This hood closes the right wheel well of a robot vacuum cleaner and caps its swinging wheel arm's bearings; x is outboard from the centre, y rearward, z up from the floor. The well spans x 92.5 to 132, y -62 to 42, with 3 mm walls up to z 36, 2.8 mm pegs at (136.5, -30) and (104, 46.5), and bosses for 2.9 mm screws at (114, -67.6), (137.5, 22) and (120, 47.5); the arm turns at y -46.2, z 36 on 28.4 mm inboard and 8 mm outboard journals, with its 66 x 19 mm wheel centred at x 104, y 6.5, z 33. With the arm up, its 2.4 mm thick spring lug stands at x 127, the rear face at y -51.2 and the spring's hook at z 59; a 3 mm finger at y -58.2, z 55 reaches 5 mm inboard from the lug, to press the microswitch's lever as the arm falls. The hood must stop the arm rising (14 N at x 127, y 6.5, z 51.9) and after 27 degrees of fall, anchor its 6.7 N spring at x 127, y -1.2, z 59, and carry a microswitch and leads, all below z 69.8; 100,000 a year.

Height is tightest over the wheel. Its top is at z 66; 1.5 mm of clearance and a 1.8 mm wall bring the arch to z 69.3, half a millimetre under the limit. Everywhere else the roof stays at z 54.4, which leaves room for switch, spring and leads.

I mould it in ABS, since so many small features come free with the shape. Half-round saddles of 28.7 and 8.3 mm close over the journals. One peg hole is round and the other a slot along the line between them, so the hood is located without being forced.

A rib under the roof is the upper stop. The end of a slot, through which the arm's spring lug passes, is the lower one. The spring's eye stands on a post 2.4 mm thick and 6.5 mm wide: 6.7 N x 4.6 mm gives only 5 MPa. A window under the eye lets the mould form it without a slide. Two pins take the switch, and slotted posts hold the leads.

CAD program (build123d, mm):

```python
"""Right wheel hood. It is drawn with x outboard, as in the brief, and mirrored at the end: in the result outboard is -x."""

import functools
import math
from build123d import *

ADD, CUT, KEEP = Mode.ADD, Mode.SUBTRACT, Mode.INTERSECT
DRAFT = 0.6  # on ribs, bosses and bores
WALL = 3  # chassis
THIN = 2  # small mouldings
BIG_CLEAR = 3.4
BIG_BOSS = 6.6
MICROSWITCH_T = 6.4  # case thickness
MICROSWITCH_PITCH = 9.5  # between the mounting holes
MICROSWITCH_HOLE = 2.35  # mounting hole
MICROSWITCH_PRESSED = 8  # the lever's tip at the arm's stop. It switches at 10.5 +-1.6; once the plunger is home the blade gives 3 mm more at under 1 N
TOP = 78
PINION, FAST_WHEEL, SLOW_WHEEL = (12, 0.5), (30, 0.5), (48, 0.5)
SLOW_PINION = (12, 0.8)
AXLE_WHEEL = (30, 0.8)


def centres(a, b):
    return (a[0] + b[0]) * a[1] / 2


def toward(start, length, angle):
    return start[0] + length * math.cos(math.radians(angle)), start[1] + length * math.sin(math.radians(angle))


WHEEL_D = 66
TYRE_X = 94.5
TYRE_W = 19
AXLE_Y, AXLE_Z, PIVOT_Z, ARM_DROP = 6.5, WHEEL_D / 2, 36, 27
GEAR_1_U = centres(PINION, FAST_WHEEL)
GEAR_2_U = GEAR_1_U + centres(PINION, FAST_WHEEL)
GEAR_3_U = GEAR_2_U + centres(PINION, SLOW_WHEEL)
ARM_L = GEAR_3_U + centres(SLOW_PINION, AXLE_WHEEL)
ARM_SLOPE = math.degrees(math.asin((PIVOT_Z - AXLE_Z) / ARM_L))
PIVOT_Y = AXLE_Y - ARM_L * math.cos(math.radians(ARM_SLOPE))
CASE_X = 115
CASE_END_R = 18
CASE_DEEP = 13.2
SLEEVE_D = 28.4
TRUNNION_D = 8
LUG_Y = -5
LUG_H = 23
LUG_T = 2.4
NUB_HIGH = 0.9
WELL_X, WELL_Y, WELL_WALL = (92.5, 132), (-62, 42), 3
HOOD_SCREWS, HOOD_ROOF, HOOD_T, HOOD_ARCH = [(114, -67.6), (137.5, 22), (120, 47.5)], 52.6, 1.8, 34.5
HOOD_PEGS, HOOD_PEG, HOOD_TOP = [(136.5, -30), (104, 46.5)], 2.8, HOOD_ROOF + HOOD_T
SPRING_D = 6.5
SPRING_L = 50
SPRING_X, SPRING_Z, ANCHOR_Y = CASE_X + CASE_DEEP - LUG_T / 2, PIVOT_Z + LUG_H, PIVOT_Y + LUG_Y + SPRING_L
HOOK_HOLE, HOOK_EYE, ANCHOR_REACH = 1.8, 4.8, 3.5  # the eyes on lug and hood
FINGER_AT, FINGER_D, FINGER_L = (-12, 19), 3, 5  # on the spring's lug, from the pivot: it trips the drop switch three quarters of the way down
FINGER_END = PIVOT_Y + FINGER_AT[0] * math.cos(math.radians(ARM_DROP)) + FINGER_AT[1] * math.sin(math.radians(ARM_DROP)) + FINGER_D / 2
DROP_X = 101
DROP_Y = FINGER_END + MICROSWITCH_PRESSED
LUG_STOP = PIVOT_Y + LUG_Y / math.cos(math.radians(ARM_DROP)) + (HOOD_TOP - PIVOT_Z) * math.tan(math.radians(ARM_DROP))  # the end of the hood's slot stops the falling arm
FORK_GAP, FORK_DEEP = 2.4, 8.5
LANE_FORKS, CORNER_FORK = [(119, 40, 61), (119, -30, 61)], (93, -71, 52)  # on a wheel hood
DROP_CLIP = (100.5, -58, 61.5)


def rect(x0, x1, y0, y1, r=0.0, turn=0.0):
    with BuildSketch() as s:
        with Locations(Rot(0, 0, turn) * Pos((x0 + x1) / 2, (y0 + y1) / 2)):
            RectangleRounded(abs(x1 - x0), abs(y1 - y0), r) if r else Rectangle(abs(x1 - x0), abs(y1 - y0))
    return s.sketch


def discs(points, d):
    with BuildSketch() as s:
        with Locations(*points):
            Circle(d / 2)
    return s.sketch


def outline(points, r=0.0, only=None):
    """A closed outline of lines and [through, to] arcs; its corners, or only those that are listed, are rounded to r."""
    with BuildSketch() as s:
        with BuildLine():
            last = points[0]
            for p in [*points[1:], points[0]]:
                ThreePointArc(last, *p) if isinstance(p, list) else Line(last, p)
                last = p[1] if isinstance(p, list) else p
        make_face()
        corners = [v for v in s.vertices() if not only or any(math.dist((v.X, v.Y), at) < 0.01 for at in only)]
        if r and corners:
            fillet(corners, r)
    return s.sketch


def belt(circles, grow=0.0):
    """The outline of a belt round circles (x, y, r), given counter-clockwise."""
    pairs = list(zip(circles, circles[1:] + circles[:1]))
    normals = [math.degrees(math.atan2(b[1] - a[1], b[0] - a[0]) - math.acos((a[2] - b[2]) / math.dist(a[:2], b[:2]))) for a, b in pairs]
    points = []
    for c, start, end in zip(circles, normals[-1:] + normals, normals):
        points += [toward(c, c[2] + grow, start), [toward(c, c[2] + grow, start + (end - start) % 360 / 2), toward(c, c[2] + grow, end)]]
    return outline(points)


def bar(a, b, width):
    return belt([(*a, width / 2), (*b, width / 2)])


def draw(sketches, z0, z1, mode=ADD, draft=DRAFT, on=Plane.XY):
    """Extrudes from z0 to z1, narrowing by the draft."""
    way = on.z_dir * (z1 - z0)
    faces = [f for s in (sketches if isinstance(sketches, list) else [sketches]) for f in (on.location * Pos(0, 0, z0) * s).faces()]
    extrude([f if f.normal_at().dot(way) > 0 else -f for f in faces], amount=abs(z1 - z0), taper=draft, mode=mode)


def cut(sketches, z0, z1, on=Plane.XY):
    draw(sketches, z0, z1, CUT, 0, on)


def pegs(points, d, z0, z1, mode=ADD, draft=DRAFT, on=Plane.XY):
    """Bosses or holes of diameter d at z0, narrowing toward z1."""
    r, length = d / 2, abs(z1 - z0)
    with Locations(*[on.location * Pos(*p, (z0 + z1) / 2) * Rot(180 * (z1 < z0), 0, 0) for p in points]):
        Cone(r, r - length * math.tan(math.radians(draft)), length, mode=mode) if draft else Cylinder(r, length, mode=mode)


def holes(points, d, z0, z1, on=Plane.XY):
    pegs(points, d, z0, z1, CUT, 0, on)


def edges_at(builder, z):
    return builder.edges().filter_by(Plane.XY).filter_by_position(Axis.Z, z - 0.01, z + 0.01)


def domed(plan, z0, z1, r, draft=DRAFT):
    """A block, or the room of a pocket, with its edges at z1 rounded."""
    with BuildPart() as p:
        draw(plan, z0, z1, draft=draft)
        fillet(edges_at(p, z1), r)
    return p.part


def fork(at, root, gap=FORK_GAP, deep=FORK_DEEP, turn=0):
    """A post with a slot that leads along y (turned, along x) are pushed into; the thickest goes in last and wedges."""
    x, y, floor = at
    with BuildPart() as p:
        draw(Pos(x, y) * rect(-gap / 2 - THIN, gap / 2 + THIN, -1.1, 1.1, turn=turn), root, floor + deep)
        draw(Pos(x, y) * rect(-gap / 2 - 0.05, gap / 2 + 0.05, -2, 2, turn=turn), floor + deep, floor, CUT)
    return p.part


SIDE = Plane.YZ  # sketch in y and z, extrude along x


def well_plan(grow):
    return rect(WELL_X[0] - grow, WELL_X[1] + grow, WELL_Y[0] - grow, WELL_Y[1] + grow, 1.5 + grow)


def saddles():
    """The two bearings of the suspension arm, split between chassis and hood."""
    holes([(PIVOT_Y, PIVOT_Z)], SLEEVE_D + 0.3, WELL_X[0] - 4, WELL_X[0] + 1, SIDE)
    holes([(PIVOT_Y, PIVOT_Z)], TRUNNION_D + 0.3, WELL_X[1] - 1, WELL_X[1] + 4, SIDE)


def on_well(x, y):
    """The nearest point of the wheel well's inner face."""
    return min(max(x, WELL_X[0]), WELL_X[1]), min(max(y, WELL_Y[0]), WELL_Y[1])


def wheel_arch(grow):
    with BuildPart() as p:
        draw(rect(TYRE_X - 1.7 - grow, TYRE_X + TYRE_W + 1.3 + grow, -40, 50), HOOD_ROOF - 1, TOP)
        pegs([(AXLE_Y, AXLE_Z)], 2 * (HOOD_ARCH + grow), 0, 200, KEEP, 0, SIDE)
        fillet([e for e in p.edges() if e.geom_type != GeomType.LINE], HOOD_T / 2 + grow)
    return p.part


def anchor_window(grow):
    """The opening under the spring's eye, through which it is moulded."""
    w = SPRING_D / 2 + 0.5 + grow
    return rect(SPRING_X - w, SPRING_X + w, ANCHOR_Y - HOOK_EYE / 2 - grow, ANCHOR_Y + ANCHOR_REACH + grow)


@functools.cache
def make_wheel_hood():
    """Closes the well, caps the arm's bearings, and carries both its stops, the drop switch, the spring's eye and the leads.."""
    top, stop, eye = HOOD_TOP, AXLE_Z + CASE_END_R + NUB_HIGH, [(SPRING_X, ANCHOR_Y + HOOK_HOLE / 2)]
    anchor = lambda y: rect(SPRING_X - SPRING_D / 2, SPRING_X + SPRING_D / 2, y, ANCHOR_Y + ANCHOR_REACH + LUG_T)
    slot = math.degrees(math.atan2(HOOD_PEGS[1][1] - HOOD_PEGS[0][1], HOOD_PEGS[1][0] - HOOD_PEGS[0][0]))
    with BuildPart() as p:
        add(domed(well_plan(WELL_WALL - 0.4), PIVOT_Z, top, 1.5 * HOOD_T))
        add(wheel_arch(HOOD_T))
        draw([bar(at, on_well(*at), BIG_BOSS + 0.4) for at in HOOD_SCREWS + HOOD_PEGS], PIVOT_Z, PIVOT_Z + WALL)
        draw(rect(CORNER_FORK[0] - 1, CORNER_FORK[0] + 1, CORNER_FORK[1], WELL_Y[0] - 1), PIVOT_Z, CORNER_FORK[2] - 1)
        add(domed(well_plan(0), PIVOT_Z, HOOD_ROOF, HOOD_T / 2), mode=CUT)
        add(wheel_arch(0), mode=CUT)
        saddles()
        draw(rect(SPRING_X - 1, SPRING_X + 1, AXLE_Y - 3.5, AXLE_Y + 3.5), HOOD_ROOF, stop)
        pegs([(DROP_X + s * MICROSWITCH_PITCH / 2, DROP_Y) for s in (1, -1)], MICROSWITCH_HOLE + 0.09, top, top + MICROSWITCH_T - 1)
        add([*[fork(at, top, deep=FORK_DEEP - 1) for at in LANE_FORKS], fork(CORNER_FORK, PIVOT_Z, turn=90), fork(DROP_CLIP, top, 1, 3.5)])
        draw(anchor(ANCHOR_Y + ANCHOR_REACH), top, SPRING_Z - LUG_T / 2, draft=0)
        draw([anchor(ANCHOR_Y), discs(eye, HOOK_EYE)], SPRING_Z - LUG_T / 2, SPRING_Z + LUG_T / 2, draft=0)
        holes(eye, HOOK_HOLE, top, TOP)
        front, inner = PIVOT_Y + FINGER_AT[0] - FINGER_D, SPRING_X - LUG_T / 2 - 0.8
        cut([rect(inner, SPRING_X + LUG_T / 2 + 0.8, front, LUG_STOP), rect(inner - FINGER_L, SPRING_X, front, FINGER_END + 1, 1), anchor_window(0)], HOOD_ROOF - HOOD_T / 2, top)
        holes(HOOD_SCREWS, BIG_CLEAR, PIVOT_Z, PIVOT_Z + WALL)
        cut([discs(HOOD_PEGS[:1], HOOD_PEG + 0.15), bar(*[toward(HOOD_PEGS[1], way * 0.4, slot) for way in (1, -1)], HOOD_PEG + 0.15)], PIVOT_Z, PIVOT_Z + WALL)
    return p.part


with BuildPart() as p:
    add(make_wheel_hood().mirror(Plane.YZ))

result = p.part
```
